Two of these upper gear housings drive each robot's mops, so 400,000 a year. Origin: the mop's axis, at the underside of the housing's top wall; x runs along the gear train, z up.

Gear pins, 2 mm thick, stand at x = 23.1 and 41.4; the motor sits on top at 61.5 (6.4 mm boss, screws 8.5 mm either side in y). The gears reach down to z = -13.6; the biggest has a 19.6 mm radius, and the second pin's gear ends at z = -6.2. The hollow output shaft runs in a 15 x 24 x 5 bearing from z = 0 up. A floor plate screws on at (-15, ±17.9) and (71.8, ±13.2).

On top, a spring bridge rests at (-13, ±13), z = 27.7, pushed up with 6 N on the mop's axis; a lifting servo at (42, -9) and (42, 6), z = 9.7; a sensor at (9, -18), z = 10.7. Peak torque is 0.7 N m. Expect splashes.

The motor and the gear pins have to keep their centres while 0.7 N m tries to twist the housing, so it is a closed tub in PA6-GF30, 14 mm deep with 1.8 mm walls. Its outline is a band round the big gear and the motor, which also clears the gears between them.

The bearing sits in a 27.6 mm nose on top, in a 23.9 mm seat with a lead-in and a lip above it, so it is pushed in from the gear side and can't leave upward. The pins stand in blind holes. A 5 mm boss reaches down to the second pin's gear, keeps it at its height and supports the pin.

The bridge, the servo and the sensor each get 5 mm screw bosses at their own heights, and a rib supports the servo. The bridge overhangs its pair and pries on it, so each screw holds 6 x 15.5 / (2 x 2.5) = 19 N, which is little for a 2.2 mm thread. All of it draws along the mop's axis, so the mould needs no slide.

The model, in FreeCAD:

```python
"""Mop case."""

import math
import FreeCAD as App
import Part
from FreeCAD import Vector

DRAFT, LOW_DRAFT = 1, 0.6
THIN = 1.8
RIB = 1.5
SCREWS = {2.2: (1.85, 2.5, 5), 2.9: (2.3, 3.3, 6.2), 3.5: (2.8, 3.9, 7.4)}  # thread: pilot, clearance, boss
PRESS = 0.1


def polar(r, degrees, about=(0, 0)):
    return about[0] + r * math.cos(math.radians(degrees)), about[1] + r * math.sin(math.radians(degrees))


def heading(a, b):
    return math.degrees(math.atan2(b[1] - a[1], b[0] - a[0]))


MODULE = 0.6
SHIFT = 0.3
PINION, BIG_PINION, CLUSTER, MOP_GEAR = 13, 19, 48, 64
CASE_DEPTH, PIN_D, PIN_END, GEAR_ROOM = 14, 2, 1, 0.7  # a pin lies captive in blind holes of both walls
FAST_FACES = (-13.3, -10.3, -6.2)
MOP_CASE_Z = 44.3
MOP_LIFT = 12
MOP_DROP = 2  # the lever sinks so far below the flange of a pad that is on the floor, and the spring takes over
FLANGE_Z = 57
BRIDGE_Z = 72
LEVER_U = 21
LEVER_Z = FLANGE_Z - 2 + (MOP_LIFT - MOP_DROP) / 2
LIFT_EARS = [(42, -9), (42, 6)]
BRIDGE_SCREWS = [(-13, -13), (-13, 13)]
INDEX_AT = (9, -18)
MOP_TRAIN = (MOP_GEAR, 2, BIG_PINION)  # output gear, clusters, motor pinion
MOP_MOTOR = (27.7, 22, 2.3, 6.4, 17)  # can's diameter and length, shaft, boss, screws' spacing


def bar(at, wide, long, z):
    x, y = wide / 2, long / 2
    corners = [(-x, -y), (x, -y), (x, y), (-x, y), (-x, -y)]
    return Part.makePolygon([Vector(at[0] + u, at[1] + v, z) for u, v in corners])


def belt(circles, z):
    """The outline of a band round circles (centre, radius) given anticlockwise."""
    spans = []
    for (a, ra), (b, rb) in zip(circles, [*circles[1:], circles[0]]):
        out = heading(a, b) - math.degrees(math.acos((ra - rb) / math.dist(a, b)))
        spans.append((polar(ra, out, a), polar(rb, out, b), out))
    edges = []
    for (centre, r), before, after in zip(circles, [spans[-1], *spans], spans):
        middle = before[2] + (after[2] - before[2]) % 360 / 2
        p, q, s, t = [Vector(*at, z) for at in (before[1], polar(r, middle, centre), after[0], after[1])]
        edges += [Part.Arc(p, q, s).toShape(), Part.LineSegment(s, t).toShape()]
    return Part.Wire(edges)


def narrowing(start, end, draft):
    return abs(end - start) * math.tan(math.radians(draft))


def discs(points, d, start, end, draft=DRAFT):
    """Round prisms of diameter d at start, narrowing toward end."""
    height, way = abs(end - start), Vector(0, 0, end - start)
    if not draft:
        return [Part.makeCylinder(d / 2, height, Vector(*at, start), way) for at in points]
    top = d / 2 - narrowing(start, end, draft)
    return [Part.makeCone(d / 2, top, height, Vector(*at, start), way) for at in points]


def holes(points, d, start, end, draft=0):
    return discs(points, d, start, end, draft)


def pilots(points, screw, mouth, end):
    return holes(points, SCREWS[screw][0], mouth, end, 0.5)


def bosses(points, foot, top, screw=2.9):
    """Screw bosses and their cores from the top."""
    deep = min(top - foot - 0.4, 3.7 * screw)
    return discs(points, SCREWS[screw][2], top, foot, -LOW_DRAFT), pilots(points, screw, top, top - deep)


def lead_in(at, d, mouth, way, deep=0.4):
    """A 45 degree chamfer on a bore that runs from mouth that way along z."""
    return holes([at], d + 2 * deep, mouth, mouth + way * (deep + 0.1), draft=45)


def case_radius(count):
    return MODULE * (count / 2 + 1 - SHIFT) + GEAR_ROOM


def shafts(output, clusters, pinion):
    """x of each cluster's pin from the output on, then of the motor."""
    spans = [output + PINION, *[CLUSTER + PINION] * (clusters - 1), CLUSTER + pinion]
    return [MODULE / 2 * sum(spans[:k + 1]) for k in range(len(spans))]


def case_plan(train, by, z):
    return belt([((0, 0), case_radius(train[0]) + by), ((shafts(*train)[-1], 0), 13.6 + by)], z)


def case_block(train, by, start, end):
    top = case_plan(train, by - narrowing(start, end, LOW_DRAFT), end)
    return Part.makeLoft([case_plan(train, by, start), top], True, True)


def case_screws(train):
    motor, r = (shafts(*train)[-1], 0), case_radius(train[0]) + THIN + 1.3
    return [polar(r, a) for a in (130, 230)] + [polar(16.7, a, motor) for a in (-52, 52)]


def gear_case(train):
    xs, screws = shafts(*train), case_screws(train)
    motor, (boss, spacing) = (xs[-1], 0), MOP_MOTOR[3:]
    body = case_block(train, THIN, -CASE_DEPTH, THIN)
    body = body.fuse(discs(screws, SCREWS[2.2][2] + 0.3, -CASE_DEPTH, THIN, LOW_DRAFT))
    body = body.cut(case_block(train, 0, -CASE_DEPTH, 0))
    cuts = pilots(screws, 2.2, -CASE_DEPTH, 8.5 - CASE_DEPTH)
    body = body.fuse(discs([(xs[1], 0)], 5, 0, FAST_FACES[2] + 0.2))
    cuts += holes([(x, 0) for x in xs[:-1]], PIN_D + 0.04, -CASE_DEPTH, PIN_END)
    for x, mouth in zip(xs[:-1], (0, FAST_FACES[2] + 0.2)):
        cuts += lead_in((x, 0), PIN_D + 0.04, mouth, 1, 0.3)
    cuts += holes([motor], boss + 0.1, THIN, -1)
    cuts += holes([(motor[0], side * spacing / 2) for side in (-1, 1)], 2.7, THIN, -1)
    for tool in cuts:
        body = body.cut(tool)
    return body.removeSplitter()


def mop_z(z):
    return z - MOP_CASE_Z


case = gear_case(MOP_TRAIN)
pads = discs([(0, 0)], 27.6, THIN - 0.5, 6.2)
cuts = holes([(0, 0)], 24 - PRESS, 0, 5)  # 6802 bearing
cuts += holes([(0, 0)], 22, 0, 7)
cuts += lead_in((0, 0), 24 - PRESS, 0, 1)
for points, top in (
    (BRIDGE_SCREWS, BRIDGE_Z),
    (LIFT_EARS, LEVER_Z - 6),
    ([INDEX_AT], FLANGE_Z - 2),
):
    posts, cores = bosses(points, THIN, mop_z(top), 2.2)
    pads += posts
    cuts += cores

rib_foot, rib_top = THIN - 0.5, mop_z(LEVER_Z - 6)
slim = 2 * narrowing(rib_foot, rib_top, DRAFT)
pads.append(Part.makeLoft([
    bar((LEVER_U, -3), RIB, 20, rib_foot),
    bar((LEVER_U, -3), RIB - slim, 20 - slim, rib_top),
], True, True))

case = case.fuse(pads).removeSplitter()
for tool in cuts:
    case = case.cut(tool)

result = case.removeSplitter()
Part.show(result)
```
